Belts drive this first shaft of a gear shaper's speed gearbox at 1,440 rev/min, with 31 N m in service and about 80 N m at starting. From the outer face of the front bearing, a 6008 (40 × 68 × 15 mm), a second 6008 lies at 394.7 to 409.7 mm. Two gears with 45 mm bores and 14 mm keyways sit at 270 to 312 and 346 to 388 mm; they are held in line while the shaft is pushed in from the rear. A 40 mm seal runs at 418 to 425 mm, and a pulley with a 38 mm bore and a 10 mm keyway takes 437 to 493 mm. The belts pull with about 1 kN at 457 mm. Forty a year.

The neighbours' bores give the steps: 40 mm at the bearings, 44.96 between them, 39.96 under the seal and 37.96 for the pulley. From the gears towards the rear the shaft only gets thinner, so seal and pulley go on last, from outside. The shoulder at 437 mm stays square, to stop the pulley, and stands 1 mm above the pulley's seat: pushed straight on, the seal's lip would be cut there or on the edges of the empty key seat. So the seal is fitted over a thin sleeve, 38 mm inside and 40 mm outside, that covers the pulley's seat and its key seat up to this shoulder; its tapered nose reaches past the shaft's end. The pulley's key goes in afterwards.

The bearing seats are ground to 40.01 mm, a light press fit. The seal's track is ground too, without feed, as turning marks would carry oil past the lip. Gears and pulley slide on with 0.04 mm of play and are driven by keys. All three seats are closed and 36 mm long, with their middles at 291, 367 and 473 mm, inside the hubs.

The belt pull acts 55 mm beyond the rear bearing's middle: 55 N m on 40 mm is 9 N/mm². Starting torque on the pulley's end, taken as 33 mm round to allow for the key seat, makes 11 N/mm². So the bearings set the size, not strength. The bar is 42CrMo4, though a plainer steel would carry the load.

It is turned between centres, so that all seats run true to one axis.

The part in OpenSCAD (millimetres):

```openscad
// Input shaft, along z. The front bearing's outer face, from which the brief measures, lies at z = 325.

$fn = 96;

KEY_38 = [10, 36, 5];  // DIN 6885: width, length, depth in shaft
KEY_45 = [14, 36, 5.5];
BEARING_BORE = 40;  // 6008
BEARING_WIDTH = 15;
MOTOR_SHAFT = 38;  // IEC 132
PLAY = 0.04;
BALL_FIT = 0.01;  // k5 under a ball bearing
BALL_FLOAT = 0.3;  // room for a gearbox shaft to grow
FRONT_WALL = [320, 345];  // bearing walls
REAR_WALL = [715, 740];
CAP_SPIGOT = 5;
FACE = 22;
CLUSTER_GAP = 28;
GEAR_BORE = 45;
CLUSTER_L = 2 * FACE + CLUSTER_GAP;
SHIFT = 46;
FIRST_Y = 595;
GEAR_KEY_Y = [FIRST_Y + 21, FIRST_Y + CLUSTER_L + SHIFT - 21];
GEARBOX_BEARINGS = [FRONT_WALL[0] + CAP_SPIGOT, REAR_WALL[1] - CAP_SPIGOT - BEARING_WIDTH - BALL_FLOAT];
PULLEY_Y = 762;
PULLEY_KEY_Y = PULLEY_Y + 36;

// A turned piece along z: each step is [diameter, z at its end]; both ends have a lead-in.
module stepped(start, steps, lead = 1) {
    n = len(steps);
    end = steps[n - 1][1];
    first = steps[0][0] / 2;
    last = steps[n - 1][0] / 2;
    shoulders = [for (i = [0 : n - 2], j = [i, i + 1]) [steps[j][0] / 2, steps[i][1]]];
    rotate_extrude()
        polygon(concat(
            [[0, start], [first - lead, start], [first, start + lead]],
            shoulders,
            [[last, end - lead], [last - lead, end], [0, end]]
        ));
}

// Closed seat for a parallel key, DIN 6885, on the +x side of a shaft along z.
module key_seat(d, key, middle) {
    width = key[0];
    length = key[1];
    depth = key[2];
    translate([d / 2 - depth, 0, middle])
        rotate([90, 0, 90])
            linear_extrude(depth + 1)
                hull()
                    for (side = [-1, 1])
                        translate([0, side * (length - width) / 2])
                            circle(d = width);
}

module gearbox_shaft(d, tail) {
    journal = BEARING_BORE + BALL_FIT;
    front = GEARBOX_BEARINGS[0];
    rear = GEARBOX_BEARINGS[1];
    stepped(front, concat(
        [[journal, front + BEARING_WIDTH], [d, rear], [journal, rear + BEARING_WIDTH]],
        tail
    ));
}

module input_shaft() {
    difference() {
        gearbox_shaft(GEAR_BORE - PLAY, [
            [BEARING_BORE - PLAY, PULLEY_Y],  // a square shoulder stops the pulley; the seal passes it on a fitting sleeve
            [MOTOR_SHAFT - PLAY, PULLEY_Y + 56]
        ]);
        for (y = GEAR_KEY_Y)
            key_seat(GEAR_BORE, KEY_45, y);
        key_seat(MOTOR_SHAFT, KEY_38, PULLEY_KEY_Y);
    }
}

input_shaft();
```
